- Keeps crates, 400 x 300 x 250 mm, from sliding off the right front edge of a vehicle's deck. 200 a year.
- Datum: centre of the rear foot's top face, 5 mm above the deck; distances forward and inboard.
- Front foot: the rail's axis meets it 1,123 forward, 268 inboard, same height, top face level. Both feet are steel and weldable.
- A post stands 735 forward, in line with the rear foot, and is cut to fit under the rail.
- The deck's edge runs 30 outboard of the datum to 1,028 forward, then slants to 1,149 forward, 230 inboard. Stay inside it.
- A stretcher lies inboard of 290, up to 1,045 forward.
- Push: 1 kN outward anywhere. Hands and lashing straps go round it.
- Outdoors, mud and rain.

Hands and straps want a round bar, and one continuous tube has no joints to catch on. I bend it from 40 x 3 mm S235 tube. The longest free span is 735 mm, so the push gives 1,000 x 735 / 4 = 184 N m, or 61 MPa.

The axis runs 183 mm above the feet. The gap beneath is about 168 mm over the deck, too low for a 250 mm crate.

From the rear foot the tube rises straight, turns forward along the edge, then turns inboard with the cut corner. It comes down to the front foot at a slant, outside the stretcher. That takes three bends, all at 80 mm radius, so one die does them.

The slanted end can't stand on a flat foot as it leaves the bender. It gets extra length and is milled level, so it meets the foot all round for welding.

CAD program (build123d, mm):

```python
"""Right front rail, drawn where it stands on the vehicle: z = 0 is the ground, forward is -x and inboard is -y.
The brief's datum lies at (45, 590, 745)."""

import math
from build123d import *

RIGHT = 1
DECK_Z = 740
TUBE_D, TUBE_WALL, TUBE_R = 40, 3, 80
FOOT_T = 5
FOOT_Z = DECK_Z + FOOT_T
RAIL_Y, RAIL_Z = 590, 928
RAIL_TURN_X, RAIL_CORNER, RAIL_END = 900, (1015, 370), (1078, 322)
FRONT_RAIL_X = 45
POST_X = 690


def level(z):
    return Plane.XY.offset(z)


def run_on(path, feet):
    """The path lengthened at each slanted foot, by the stock that is trimmed off there."""
    points = [Vector(p) for p in path]
    for end, before in ((0, 1), (-1, -2))[:feet]:
        way = (points[end] - points[before]).normalized()
        points[end] += way * (TUBE_D / 2 + 1) * math.hypot(way.X, way.Y) / -way.Z
    return points


def rail_path(end, side):
    """end: -1 for a front rail, 1 for a rear one."""
    start = POST_X if end > 0 else FRONT_RAIL_X
    corners = [(start, RAIL_Y, FOOT_Z), (start, RAIL_Y, RAIL_Z), (end * RAIL_TURN_X, RAIL_Y, RAIL_Z),
               (end * RAIL_CORNER[0], RAIL_CORNER[1], RAIL_Z), (end * RAIL_END[0], RAIL_END[1], FOOT_Z)]
    return [(x, side * y, z) for x, y, z in corners]


path = rail_path(-1, RIGHT)
radius = TUBE_R
feet = 2

with BuildPart() as tube:
    with BuildLine() as axis:
        FilletPolyline(*run_on(path, feet), radius=radius)
    line = axis.wire()
    with BuildSketch(Plane(line @ 0, z_dir=line % 0)):
        Circle(TUBE_D / 2)
        Circle(TUBE_D / 2 - TUBE_WALL, mode=Mode.SUBTRACT)
    sweep(path=line)
    if feet:
        split(bisect_by=level(path[0][2]))

result = tube.part
```
